Design the bearing carrier for a hollow drive shaft that enters a robot's wrist. Oil stands on the gear side; the other side must stay dry.

Datum: the end face of the wrist's neck, depths into the neck.
- Neck: a recess 150 mm wide and 6 mm deep, then an 80 mm bore to 32 mm, which opens into the gear chamber. Four tapped M6 holes on a 94 mm circle in the recess floor.
- Shaft: 40 mm, stepped up to 45 mm from the datum outward, in two ball bearings 40 × 62 × 12. The front one's gear-side face lies at 33 mm, the rear one's back face at the datum.
- Lip seal 45 × 62 × 7 directly behind the rear bearing.
- Beyond the datum a mating flange leaves a space of 130 mm diameter, 8 mm deep.
- 3,000 rpm, about 10 N m through a bevel gear, which needs true alignment.
- 300 a year.

Alignment decides this part. The two 62 mm bearing seats and the spigot that centres them in the neck are turned in one chucking, so they share an axis. C45 keeps the thin walls round under the bearings' fit and expands with them.

Between the seats a land of 56 mm bore, 9 mm wide, gives each outer ring a shoulder and sets the bearings at their places. The spigot slides into the neck and ends 1 mm inside the gear chamber. It is turned to 80 h6 for the bevel gear's sake: at 79.9 mm, 0.1 mm of play in the 80 mm bore would let the bearings' axis lie 0.05 mm off the neck's. The neck's designer is asked to finish that bore to H7. The play is then 0.049 mm at most, and the axis lies within 0.025 mm of the neck's.

The flange is 108 mm across and 6 mm thick, so it ends flush with the neck's face and the mating flange can close over it. Four M6 screws hold it, and their heads fit in the 8 mm space. Liquid gasket between the flange and the recess floor stops the oil that creeps along the spigot. The rear seat runs on through a 72 mm collar, 7 mm high, which takes the lip seal at the same diameter: one bore serves both.

The model, in FreeCAD:

```python
"""Quill housing. z = 0 is the bevel gears' apex; the datum, the neck's end face, is z = 108, and depths into the neck run toward -z."""

import math
import FreeCAD as App
import Part
from FreeCAD import Vector

SPIGOT_FIT = 0.01  # off the diameter of the spigot: 80 h6, drawn at mid-tolerance, for a neck bored to H7
LEAD = 0.5  # lead-in chamfer
CLEARANCE = {3: 3.4, 4: 4.5, 5: 5.5, 6: 6.6, 8: 9, 10: 11, 12: 13.5, 16: 17.5, 20: 22, 24: 25}


def polar(radius, angle):
    return radius * math.cos(math.radians(angle)), radius * math.sin(math.radians(angle))


def ring(d, count, start=0):
    return tuple(polar(d / 2, start + 360 * k / count) for k in range(count))


def turned(profile):
    """Revolves corners (radius, z) about the Z axis."""
    points = [Vector(r, 0, z) for r, z in profile]
    face = Part.Face(Part.makePolygon(points + points[:1]))
    return face.revolve(Vector(0, 0, 0), Vector(0, 0, 1), 360)


def steps(start, *lengths, way=1):
    """Corners of a turned outside (way 1) or bore (way -1) from z = start through (diameter, to z); edges are chamfered."""
    corners, z = [], start
    for k, (d, to) in enumerate(lengths):
        before = (d - lengths[k - 1][0]) * way / 2 if k else math.inf
        after = (d - lengths[k + 1][0]) * way / 2 if k + 1 < len(lengths) else math.inf
        corners += [(d / 2 - way * LEAD, z), (d / 2, z + LEAD)] if before > LEAD else [(d / 2, z)]
        corners += [(d / 2, to - LEAD), (d / 2 - way * LEAD, to)] if after > LEAD else [(d / 2, to)]
        z = to
    return corners


NECK_END = -283
CROSS_X = -175
CARTRIDGE_D = 80
CARTRIDGE_BOLTS = ring(94, 4, 45)
QUILL_BOLT_D = 6
QUILL_GRIP = 6
QUILL_MOUNTING = 75
NECK_FACE = CROSS_X - NECK_END

outside = steps(QUILL_MOUNTING, (CARTRIDGE_D - SPIGOT_FIT, NECK_FACE - QUILL_GRIP), (108, NECK_FACE), (72, NECK_FACE + 7))
bore = steps(QUILL_MOUNTING, (62, QUILL_MOUNTING + 12), (56, NECK_FACE - 12), (62, NECK_FACE + 7), way=-1)
housing = turned(outside + bore[::-1])

# Clearance holes through the flange
holes = [
    Part.makeCylinder(CLEARANCE[QUILL_BOLT_D] / 2, QUILL_GRIP + 2, Vector(x, y, NECK_FACE - QUILL_GRIP - 1))
    for x, y in CARTRIDGE_BOLTS
]

result = housing.cut(holes)
Part.show(result)
```
